A spring is needed to keep the drive pawl of ratcheting pipe shears pressed into the blade's teeth, with 3 N or more at the pawl's nose, 27 mm from its pin. It has the 4.95 mm pawl pin to sit on, between pawl legs 11.3 mm apart. From the pin's axis, with X towards the handle's end and Y up, the handle's floor can be reached near (17, -7) and the back edge of the pawl's web at (4, 16) when the pawl rests in the teeth. From there the pawl may swing away from the teeth by up to 46 degrees. It works in grease and grit; 30,000 a year.

The pin and the gap between the pawl's legs suggest a torsion spring that needs no seat of its own. It has just over seven turns of 1.2 mm spring wire at 7.4 mm mean diameter, 10.2 mm long in all, so it fits the 11.3 mm gap. The bore of 6.2 mm stays clear of the pin as the coil winds up.

One straight leg lies on the handle's floor. The other laps the pawl's web by 4 mm, so it cannot slip off the edge.

Many turns keep the rate low, at about 2 N mm per degree. A preload of 50 degrees gives 100 N mm, or 3.7 N at the nose. The program draws the spring as it sits, with this preload in it and its legs 69 degrees apart. It must be made with them 119 degrees apart, or it won't press on the resting pawl at all. With the pawl swung away by 46 degrees, the spring reaches 192 N mm and the wire 32 x 192 / (3.14 x 1.2³) = 1,130 MPa, which is within reach of spring wire.

CAD program (CadQuery, mm):

```python
"""Pawl spring, drawn as it sits with the pawl in the teeth, wound up by 50 degrees; free, its legs stand 119 degrees apart, not 69."""

from math import asin, atan2, cos, degrees, hypot, radians, sin
import cadquery as cq


def polar(radius, angle, about=(0, 0)):
    return about[0] + radius * cos(radians(angle)), about[1] + radius * sin(radians(angle))


DRIVE = dict(t=2.28, bend=3.45, half=7.95, eye=5.4, offset=13.3, start=5, shoulder=15, tip=24.3)  # the drive pawl; from its pin, the back edge of its web lies at (start, -offset - t)
DRIVE_ANGLE = 147.5
FLOOR_LEG = 18
COIL_GAP = 0.03
DRIVE_LEG = -9


def leg_to(point, clear):
    """Heading and length of a spring's leg that leaves its coil anticlockwise; the point lies `clear` beside the coil's centre."""
    reach = hypot(*point)
    return degrees(atan2(point[1], point[0]) + asin(clear / reach)), (reach**2 - clear**2) ** 0.5


def pawl_spring(pawl, angle, floor, wire, radius, coils):
    """A spring on a pawl's pin, from the back edge of its web, which the leg laps by 4, to the handle's floor."""
    heading, length = leg_to((pawl["start"], -pawl["offset"] - pawl["t"]), -radius - wire / 2)
    return dict(wire=wire, radius=radius, pitch=wire + COIL_GAP, heading=floor, wrap=360 * coils + 180 - (angle + heading - floor),
                legs=(round(length + 4, 1), FLOOR_LEG))


PAWL_SPRING = pawl_spring(DRIVE, DRIVE_ANGLE, DRIVE_LEG, wire=1.2, radius=3.7, coils=7)


def spring(wire, radius, pitch, heading, wrap, legs):
    """The wire's centre line: first leg, coil, second leg at Z = 0; a round wire swept along it."""
    start, height = heading - 90 - wrap, pitch * wrap / 360
    first, last = polar(radius, start), polar(radius, heading - 90)
    tail = cq.Vector(*polar(legs[0], start - 90, first), -height)
    root = cq.Vector(*first, -height)
    end = polar(legs[1], heading, last)

    coil = cq.Wire.makeHelix(pitch, height, radius, center=cq.Vector(0, 0, -height))
    coil = coil.rotate(cq.Vector(0, 0, 0), cq.Vector(0, 0, 1), start)
    line = cq.Wire.assembleEdges([
        cq.Edge.makeLine(tail, root),
        *coil.Edges(),
        cq.Edge.makeLine(cq.Vector(*last, 0), cq.Vector(*end, 0)),
    ])
    return (
        cq.Workplane(cq.Plane(origin=tail, normal=root - tail))
        .circle(wire / 2)
        .sweep(line, transition="transformed")
    )


result = spring(**PAWL_SPRING)
```
